- Front cover of a hospital cart's cabinet. It closes the front and the forward part of both sides.
- Datum: cart centreline x = 0, middle of the base y = 0 with y ahead, floor z = 0.
- Below: base cover, top at z = 282. Above: a lid with its underside at z = 862 from y = 100 ahead; behind that it bends up, to z = 863.8 at y = 87.5. It is sealed by foam tape, 3 mm thick when free, that works at 2 mm.
- Behind: the rear cover ends at y = 78.5, about 400 mm wide there. The visible seam is 9 mm.
- In each seam a light lens reaches 32 mm ahead of the shell's edge. It is 421 mm tall at that edge, centred at z = 572.
- Inside: posts with front faces at y = 226, at x = ±114, to which the cover is held from within.
- A socket plate, 170 x 132 mm, lies on the front at z = 400, with holes for M4 at (±76, ±57). The sockets behind it fill 116 x 100 mm.
- Room: front face no further than y = 245.
- Wiped with disinfectant; flame-retardant. 150 a year.

At 150 a year a cover this size does not repay an injection mould, so it is formed from ABS V0 sheet and trimmed on a router. The wall is 3 mm.

The sides close in by 3° toward the front, which lets the shell leave its tool and carries on from the 400 mm width at the seam. The front corners have 55 mm radii, easy to form and to wipe. Top and bottom are open. The shell runs from z = 284 to 860, so it clears the base cover by 2 mm and leaves the tape its 2 mm under the lid's flat part. Behind y = 100 the lid bends up, and on both sides the top edge follows 2 mm under it, on a 45 mm radius, to z = 861.8 at y = 87.5. A level edge would leave a gap of 3.8 mm there, and the free tape would miss it by 0.7 mm. The shell slides in resting on the base cover, and is lifted 2 mm before it is fixed. On the way its raised ends press the free tape by 0.8 mm, less than the 1 mm it is pressed in place; their top rear corners, which the model leaves sharp, must be broken by 1 mm after trimming so that they do not catch it.

The front face is at y = 240. Behind its wall, 11 mm remain to the posts for bonded fixing pads.

The rear edges are trimmed at y = 87.5, which gives the 9 mm seam. Each has a shallow scallop, 0.8 mm larger than the light lens. The socket opening is 134 x 108 mm, so the sockets pass and the plate covers its edge.

The model, in FreeCAD:

```python
"""Front shell."""

import math

import FreeCAD as App
import Part
from FreeCAD import Vector

WALL = 3
CAB_W = 400
CAB_END = 240
CAB_DRAFT = 3
FRONT_R = 55
SEAM_Y, SEAM_W = 83, 9
SEAL_GAP = 2
TERRACE_TOP = 865
SHELL_BOTTOM = 284
FRONT_TOP = TERRACE_TOP - WALL - SEAL_GAP
BEND_Y, BEND_R = 100, 45  # behind BEND_Y the top edge rises with the lid, on this radius
STRIP_Z = (SHELL_BOTTOM + FRONT_TOP) / 2
SCALLOP_W = 32
SCALLOP_L = 418
PORT_Z = 400
PORT_W = 170
PORT_H = 132
PORT_SCREWS = [(x, y) for x in (-76, 76) for y in (-57, 57)]
DECK_TOP = 952
CLEAR = {3: 3.4, 4: 4.5, 5: 5.5, 6: 6.6, 8: 9}


def tan(angle):
    return math.tan(math.radians(angle))


def prism(points, way):
    return Part.Face(Part.makePolygon(points + points[:1])).extrude(way)


def corners(solid, length, test):
    """The edges of a prism that run along its length, where test holds for their centre."""
    return [e for e in solid.Edges if abs(e.Length - length) < 0.01 and test(e.CenterOfMass)]


def half_width(y):
    return CAB_W / 2 - abs(y - SEAM_Y) * tan(CAB_DRAFT)


def shell_plan(end, radius, inset=0, past=0):
    """The plan of one shell, from the seam, or past it, to its end, raised to full height."""
    start, end = SEAM_Y - past, end - inset
    near, far = CAB_W / 2 + past * tan(CAB_DRAFT) - inset, half_width(end) - inset
    height = TERRACE_TOP - SHELL_BOTTOM
    points = [Vector(x, y, SHELL_BOTTOM) for x, y in ((-near, start), (near, start), (far, end), (-far, end))]
    plan = prism(points, Vector(0, 0, height))
    return plan.makeFillet(radius - inset, corners(plan, height, lambda c: abs(c.y - end) < 0.01))


def front_scallop(grow=0.8):
    """The lens in the front shell's edge, right across the cab."""
    edge = SEAM_Y + SEAM_W / 2
    outline = [(-20, -SCALLOP_L / 2 - 16 - grow), (SCALLOP_W + grow, -SCALLOP_L / 2 + 22 - grow),
               (SCALLOP_W + grow, SCALLOP_L / 2 - 22 + grow), (-20, SCALLOP_L / 2 + 16 + grow)]
    lens = prism([Vector(-CAB_W, edge + y, STRIP_Z + z) for y, z in outline], Vector(2 * CAB_W, 0, 0))
    return lens.makeFillet(30, corners(lens, 2 * CAB_W, lambda c: c.y > edge))


def port_opening():
    w, h = PORT_W - 36, PORT_H - 24
    opening = Part.makeBox(w, 10, h, Vector(-w / 2, CAB_END - 5, PORT_Z - h / 2))
    return opening.makeFillet(8, corners(opening, 10, lambda c: True))


def above_edge():
    """Seen from the side: all above the top edge, which stays SEAL_GAP under the lid and its bend."""
    def point(y, z):
        return Vector(-CAB_W, y, z)

    def height(y):
        return FRONT_TOP + BEND_R - math.sqrt(BEND_R ** 2 - (BEND_Y - y) ** 2)

    start, middle, end = [point(y, height(y)) for y in (SEAM_Y, (SEAM_Y + BEND_Y) / 2, BEND_Y)]
    bend = Part.Arc(start, middle, end).toShape()
    rest = Part.makePolygon([end, point(CAB_END + 1, FRONT_TOP), point(CAB_END + 1, DECK_TOP),
                             point(SEAM_Y, DECK_TOP), start])
    return Part.Face(Part.Wire([bend] + rest.Edges)).extrude(Vector(2 * CAB_W, 0, 0))


shell = shell_plan(CAB_END, FRONT_R)
shell = shell.cut(shell_plan(CAB_END, FRONT_R, WALL, past=5))
shell = shell.cut(Part.makeBox(2 * CAB_W, SEAM_Y + SEAM_W / 2, DECK_TOP, Vector(-CAB_W, 0, 0)))
shell = shell.cut(above_edge())
shell = shell.cut(front_scallop())
shell = shell.cut(port_opening())
for x, z in PORT_SCREWS:
    shell = shell.cut(Part.makeCylinder(CLEAR[4] / 2, WALL, Vector(x, CAB_END, PORT_Z + z), Vector(0, -1, 0)))

result = shell.removeSplitter()
Part.show(result)
```
